Piston for an air-cooled two-stroke, two per engine, 400 a year, up to 7,000 rpm.

Datum: the pin's axis, with z toward the head. The bore is 50.00 mm, nickel-plated, in a cast aluminium barrel that runs at 150 °C. Expect 180 °C at the skirt, 250 °C under the ring and 300 °C at the top land.

At top dead centre the head is at z = 27, and the exhaust port's lower edge, at z = −18.5, must stay covered. The exhaust lies at right angles to the pin; the transfer ports face the pin's ends.

The hardened pin is 12 × 40 mm, kept by a 1 mm wire clip at each end. The rod's small end is 12 mm wide and 25 mm across; it swings 15° each way. One ring, 1.5 mm high, must not turn, or its gap would catch in a port.

Heat sets the diameters. The piston gets hotter toward the crown, so it tapers: 0.12 mm of play at the skirt, 0.28 under the ring and 0.44 at the top land. At the stated temperatures about 0.07, 0.15 and 0.25 mm remain.

It runs from z = −20, which covers the port, to 26, 1 mm below the head. It is turned from 6061 bar. That avoids a casting tool, but the alloy softens at 300 °C, so the crown is 7 mm thick and its life must be tested.

A milled pocket, 14 mm wide, takes the rod with 1 mm each side. The pin then bears on 13 mm at each end. About 0.17 kg at 7,000 rpm pulls with 2.5 kN, or 8 MPa there. Firing pushes harder: an assumed 40 bar on the crown gives 7.9 kN, or 25 MPa, about a quarter of the alloy's yield strength at 200 °C. A 44 mm recess lightens the skirt.

Grooves 1.1 mm wide hold the clips. A pressed 1.5 mm peg, opposite the exhaust, stops the ring from turning.

CAD program (FreeCAD, mm):

```python
"""Piston."""

import FreeCAD as App
import Part
from FreeCAD import Vector

BORE = 50
ROD_W = 12
WRIST_D = 12
PISTON_CROWN, PISTON_SKIRT, RING_Z, RING_H, RING_DEPTH, WRIST_L = 26, 20, 20, 1.5, 2.2, 40
PISTON_PLAY = (0.12, 0.28, 0.44)
PEG = (1.5, 6)  # keeps the ring's gap away from the ports


def barrel(d, start, end):
    run = Vector(end) - Vector(start)
    return Part.makeCylinder(d / 2, run.Length, Vector(start), run)


def turned(profile):
    """A body of revolution about z from (radius, z) corners."""
    points = [Vector(x, 0, z) for x, z in profile]
    face = Part.Face(Part.makePolygon(points + points[:1]))
    return face.revolve(Vector(0, 0, 0), Vector(0, 0, 1), 360)


PISTON_R, BELT_R, LAND_R = ((BORE - play) / 2 for play in PISTON_PLAY)
PISTON_RECESS, PISTON_ROOF, CLIP_GROOVE = (44, 10), PISTON_CROWN - 7, (13.2, 1.1)


def piston_pocket():
    w, h = ROD_W + 2, 40
    box = Part.makeBox(w, h, PISTON_ROOF + PISTON_SKIRT, Vector(-w / 2, -h / 2, -PISTON_SKIRT))
    upright = [e for e in box.Edges if e.BoundBox.ZLength > 1]
    return box.makeFillet(5.5, upright)


PEG_SEAT, PEG_SUNK = Vector(0, -PISTON_R, RING_Z + RING_H / 2 + 0.05), 1  # opposite the exhaust
PEG_HOLE = PEG[0], PEG_SEAT, PEG_SEAT + Vector(0, PEG_SUNK + PEG[1], 0)

r, inner, groove, land = PISTON_R, PISTON_RECESS[0] / 2, PISTON_R - RING_DEPTH, LAND_R
part = turned([
    (0, PISTON_RECESS[1] - PISTON_SKIRT),
    (inner, PISTON_RECESS[1] - PISTON_SKIRT),
    (inner, -PISTON_SKIRT),
    (r, -PISTON_SKIRT),
    (r, -WRIST_D / 2 - 2),
    (BELT_R, RING_Z),
    (groove, RING_Z),
    (groove, RING_Z + RING_H + 0.1),
    (land, RING_Z + RING_H + 0.1),
    (land, PISTON_CROWN - 0.5),
    (land - 0.5, PISTON_CROWN),
    (0, PISTON_CROWN),
])
part = part.cut(piston_pocket())
part = part.cut(barrel(WRIST_D + 0.02, (-r, 0, 0), (r, 0, 0)))
part = part.cut(barrel(*PEG_HOLE))
for side in (-1, 1):
    part = part.cut(barrel(CLIP_GROOVE[0], (side * (WRIST_L / 2 + 0.1), 0, 0), (side * (WRIST_L / 2 + 0.1 + CLIP_GROOVE[1]), 0, 0)))

result = part.removeSplitter()
Part.show(result)
```
